Above a servo's motor stands a fixed hood, 6.5 mm across. This wheel turns round it, and takes its drive from a pinion that lies lower than the hood's top. Heights are from that top.

- Driving pinion: 11 teeth, module 0.3, 20°, shift +0.4, thinned by 0.02 mm, 9 mm away, from −4.0 to −2.0 mm.
- On the driver's axis, a 15.4 mm wheel ends at −4.0 mm, a 6.9 mm pinion begins at −1.95 mm, and a 14.5 mm wheel begins at +2.0 mm.
- Own pinion, to be carried on the same axis: it rests on the hood; 10 teeth, module 0.4, shift +0.4, thinned by 0.012 mm, tips ground to 4.4 mm over its lowest 1.55 mm.
- Backlash 0.04 mm; torque 0.25 N·m at stall.
- Greased; 20,000 a year.

The teeth must sit low and the pinion high, with the hood between, so the wheel becomes a bell. Its hub is 8.8 mm outside and bored to 7 mm, which clears the hood by 0.25 mm all round. The bore is 3.7 mm deep, and that puts the rim between its two neighbours.

The web above is 1.55 mm thick, the full length of the pinion's seat. It is broached to the pinion's tooth shape, with 0.015 mm of interference on the ground tips.

The rim has 60 − 11 = 49 teeth with a shift of −0.4, thinned by 0.02 mm, and is 1.3 mm thick to fit the gap. It carries 0.25 / 0.00735 = 34 N, or 34 / (1.3 × 0.3) = 87 N/mm² before the tooth form. I turn the bell from 16MnCr5, hob the rim and harden it there.

The model, in CadQuery:

```python
"""Second wheel; z = 0 is the rim's lower face, 3.7 mm below the hood's top."""

import math
import cadquery as cq


class Gear:
    def __init__(self, module, teeth, shift, thinning):
        self.module, self.teeth, self.shift, self.thinning = module, teeth, shift, thinning


SHIFT, PRESSURE_ANGLE = 0.4, 20
SECOND_WHEEL = Gear(0.3, 49, -SHIFT, 0.02)
SECOND_PINION = Gear(0.4, 10, SHIFT, 0.012)
SECOND_FACE = 1.3
SECOND_SEAT_D = 4.4
SECOND_PILOT_D = 3.8
BELL_D, BELL_BORE, BELL_DEPTH, BELL_WEB = 8.8, 7, 3.7, 1.55  # the second wheel's hub covers the hood
SEAT_PRESS = 0.015


def polar(r, degrees):
    return (r * math.cos(math.radians(degrees)), r * math.sin(math.radians(degrees)))


def tip_d(gear):
    return gear.module * (gear.teeth + 2 + 2 * gear.shift)


def teeth(gear, tip=None, root=None):
    """An involute spur gear's outline, with a tooth on +X."""
    angle, pitch_r = math.radians(PRESSURE_ANGLE), gear.module * gear.teeth / 2
    base_r, tip_r = pitch_r * math.cos(angle), (tip or tip_d(gear)) / 2
    root_r = root / 2 if root else pitch_r - gear.module * (1.25 - gear.shift)
    thick = gear.module * (math.pi / 2 + 2 * gear.shift * math.tan(angle)) - gear.thinning

    def half(r):
        at = math.acos(min(1, base_r / r))
        return math.degrees(thick / 2 / pitch_r + math.tan(angle) - angle - math.tan(at) + at)

    foot, step = max(base_r, root_r + (0 if root else 0.45 * gear.module)), 360 / gear.teeth
    mid = (foot + tip_r) / 2
    outline = cq.Workplane("XY").moveTo(*polar(foot, -half(foot)))
    for middle in (k * step for k in range(gear.teeth)):
        outline = (
            outline
            .threePointArc(polar(mid, middle - half(mid)), polar(tip_r, middle - half(tip_r)))
            .threePointArc(polar(tip_r, middle), polar(tip_r, middle + half(tip_r)))
            .threePointArc(polar(mid, middle + half(mid)), polar(foot, middle + half(foot)))
            .threePointArc(polar(root_r, middle + step / 2), polar(foot, middle + step - half(foot)))
        )
    return outline.close()


def seat_hole(pinion, seat_d, pilot_d):
    """The broached hole that grips a pinion's stub teeth by their tips; the flanks fit size for size, and key it."""
    return teeth(pinion, seat_d - SEAT_PRESS, pilot_d)


def make_second_wheel():
    top = BELL_DEPTH + BELL_WEB
    hub = (
        cq.Workplane("XY", origin=(0, 0, SECOND_FACE))
        .circle(BELL_D / 2)
        .extrude(top - SECOND_FACE)
        .faces(">Z")
        .edges()
        .chamfer(0.3)
    )
    bore = cq.Workplane("XY").circle(BELL_BORE / 2).extrude(BELL_DEPTH)
    seat = seat_hole(SECOND_PINION, SECOND_SEAT_D, SECOND_PILOT_D).extrude(top)
    return teeth(SECOND_WHEEL).extrude(SECOND_FACE).union(hub).cut(bore).cut(seat)


result = make_second_wheel()
```
